An aluminium air cylinder needs a rating label on its top face, where oil and wiping hands reach it. The flat land there is 8.7 mm wide; measured from the centre of the front M5 air port, it runs from 4.9 mm on the left to 3.8 mm on the right. Fittings in that port seat on washers about 8 mm across, which must bear on metal. The rear port lies 52 mm behind the front one. An 8 mm screw counterbore bites into the land from the right, with its centre 35 mm behind the port and 6.5 mm to the right. The yearly need is 6,000.

Self-adhesive PET film, 0.1 mm thick, stands up to oil and wiping and is cut on a simple steel-rule die. An 8 mm width fits the 8.7 mm land with its centre 0.7 mm left of the ports' line.

The label starts 4.2 mm behind the front port's centre, just outside the fitting's washer, and runs back 29 mm. Its rear right corner then comes up to the screw counterbore. A square corner would overhang the hole by about 0.3 mm and start to peel; the 1.2 mm corner radius clears it by about 0.1 mm. All four corners get the same radius, so the label has no sharp tip to lift.

The model, in CadQuery:

```python
"""Label."""

import cadquery as cq

LABEL_W = 8
LABEL_L = 29
LABEL_T = 0.1
LABEL_R = 1.2

result = (
    cq.Workplane("XY")
    .rect(LABEL_W, LABEL_L)
    .extrude(LABEL_T)
    .edges("|Z")
    .fillet(LABEL_R)
)
```
